In a bottle gripper's jaw, a coupling arm drives two parallel steel plates, and this pin carries its force into both. The plates are 5 mm thick, 23 mm apart, with 5 mm holes in line. Measured up from the lower plate's inner face, the arm must sit between 9 and 14 mm; it has a 5.5 mm hole and pushes sideways with 100 N. Above it a loose spacer, 5.2 mm in the bore and 8.7 mm long, fills the space to the upper plate. The jaw's pivot sleeve leaves 5.8 mm of room round the pin's axis. Arm, spacer and upper plate go on from above, in that order. Nothing may stand out of the plates' outer faces. The jaw works in rinse water up to 60 °C, and 400 pins are needed a year.

Everything is threaded on from above, so the diameters fall in that direction once past the collar. A 7.5 mm collar, 9 mm long, stands on the lower plate and sets the arm's height. Next comes a 5.53 mm seat, 0.03 mm tight in the arm, with a 0.7 mm cone at its top to lead the arm on. The rest is 4.97 mm and slips through spacer and upper plate.

Both ends are 4.97 mm in the 5 mm holes and finish level with the plates, where they are welded flush. At 33 mm overall, nothing stands out.

Taken as a beam on two supports, the pin sees 50 N × 9 mm / 12 mm³ = 37 MPa in its thin part just above the arm. That is low for stainless steel.

I turn it from 316 bar. Both ends, seat and collar come from one chucking, the lower end being turned behind the collar before the pin is parted off, so the plates stay in line.

The part in build123d (millimetres):

```python
"""Tie pin. From the lower plate's upper face. Both ends slip into the plates, and are welded flush."""

from build123d import *

PRESS = 0.03
SLIP = 0.03
LEAD = 0.3  # lead-in chamfers
PLATE = 5
TIER_GAP = 23
TIE_D = 5
SPACER_D = 7.5
SPACER_L = (TIER_GAP - PLATE) / 2
TIE_SEAT_D = 5.5  # the arm is pressed onto a step of the tie pin, down to its collar


def outline(corners):
    """A face from corners (x, y, radius)."""
    with BuildSketch(mode=Mode.PRIVATE) as sketch:
        with BuildLine():
            Polyline([c[:2] for c in corners], close=True)
        make_face()
        for x, y, radius in corners:
            if radius:
                fillet(corner(sketch, x, y), radius)
    face = sketch.face()
    return face if face.normal_at().Z > 0 else -face


def corner(sketch, x, y):
    return sketch.vertices().sort_by_distance((x, y, 0))[0]


def stepped(*steps, start=0):
    """Half section of a turned piece, from z = start upward: (diameter, length), or (diameter, length, end diameter) for a cone."""
    points, z = [(0, start)], start
    for d, length, *end in steps:
        points += [p for p in [(d / 2, z)] if p != points[-1]]
        z += length
        points.append(((end[0] if end else d) / 2, z))
    return Plane.XZ * outline([(r, h, 0) for r, h in points + [(0, z)]])


def rims(part, *circles):
    """The round edges (diameter, z) of a piece."""
    return [e for e in part.edges().filter_by(GeomType.CIRCLE) for d, z in circles
            if abs(e.radius - d / 2) < 1e-3 and abs(e.arc_center.Z - z) < 1e-3 and abs(e.normal().Z) > 0.999]


end, seat, cone = TIE_D - SLIP, TIE_SEAT_D + PRESS, 0.7
with BuildPart() as part:
    revolve(stepped((end, PLATE), (SPACER_D, SPACER_L), (seat, PLATE - cone), (seat, cone, end), (end, SPACER_L + PLATE), start=-PLATE), Axis.Z)
    chamfer(rims(part, (end, -PLATE), (end, TIER_GAP + PLATE)), LEAD)

result = part.part
```
